A telescoping chip hood has a sleeve that slides on a fixed rectangular duct, 233 mm wide and 280 mm front to rear outside. This part forms the sleeve's left and front walls; its partner forms the other two and takes the lifting cylinder. With the duct's lower end as zero, the raised sleeve must reach down to it and has room up to 628 mm. It drops 590 mm at 0.4 m/s and must then still hold a 25 mm felt wiper against the duct. The running gap is 3 mm; on the left a welded 28.6 mm bar lies between that gap and the wall. A plate that shields the cutter is welded to the front wall. Chips and suction are the only other loads. Forty a year.

A closed rectangular tube can't be folded on a plain brake, but two angles can, so the sleeve is split at opposite corners. This half is 1.9 mm DC01, laser-cut, bent once through 90 degrees and welded to its partner along two edges.

The length follows from the stroke: 590 mm of travel plus 30 mm of overlap for the wiper, and 2 mm below the duct's end, make 622 mm. Raised, its top stands at 620 mm, inside the room of 628.

The front wall is 271.4 mm wide outside: duct, two gaps, the bar and two sheets. The left wall is 287.9 mm, one sheet less than the sleeve's 289.8 mm depth, so that the partner's wall closes over its edge. The inside bend radius of 3 mm leaves the duct's corner free. The half weighs about 5 kg, little for the cylinder to lift.

CAD program (FreeCAD, mm):

```python
"""Sleeve half. z = 0 is its lower edge, which lies 2 mm below the duct's lower end when the sleeve is raised.

The z axis runs up the middle of the whole sleeve; left is -x and front is -y. TRUNK_X (the duct's sides) and SLEEVE_Z are places in the machine, and only their differences count here.
"""

import math

import FreeCAD as App
import Part
from FreeCAD import Vector

SHEET = 1.9
BEND_R = 3  # inside radius on the brake
TRUNK_X = (-815, -582)
TRUNK_W = 280
SLEEVE_Z, SLEEVE_PLAY, SLEEVE_FILLER = (1610, 2232), 3, (28.575, 25.4)
SLEEVE_X = (TRUNK_X[0] - SLEEVE_PLAY - SLEEVE_FILLER[0] - SHEET, TRUNK_X[1] + SLEEVE_PLAY + SHEET)
SLEEVE_W = TRUNK_W + 2 * (SLEEVE_PLAY + SHEET)


def half_duct(width, depth):
    """Two walls of a rectangular duct; two such halves are welded corner to corner."""
    left, right = -width / 2, width / 2
    front, back = -depth / 2, depth / 2 - SHEET
    outer_r = BEND_R + SHEET
    cx, cy = left + outer_r, front + outer_r  # centre of the bend

    def bend_middle(radius):
        return Vector(cx - radius * math.sqrt(0.5), cy - radius * math.sqrt(0.5), 0)

    outer_start, outer_end = Vector(left, cy, 0), Vector(cx, front, 0)
    inner_start, inner_end = Vector(cx, front + SHEET, 0), Vector(left + SHEET, cy, 0)
    edges = [
        Part.makeLine(Vector(left, back, 0), outer_start),
        Part.Arc(outer_start, bend_middle(outer_r), outer_end).toShape(),
        Part.makeLine(outer_end, Vector(right, front, 0)),
        Part.makeLine(Vector(right, front, 0), Vector(right, front + SHEET, 0)),
        Part.makeLine(Vector(right, front + SHEET, 0), inner_start),
        Part.Arc(inner_start, bend_middle(BEND_R), inner_end).toShape(),
        Part.makeLine(inner_end, Vector(left + SHEET, back, 0)),
        Part.makeLine(Vector(left + SHEET, back, 0), Vector(left, back, 0)),
    ]
    return Part.Face(Part.Wire(edges))


half = half_duct(SLEEVE_X[1] - SLEEVE_X[0], SLEEVE_W).extrude(Vector(0, 0, SLEEVE_Z[1] - SLEEVE_Z[0]))

result = half
Part.show(result)
```
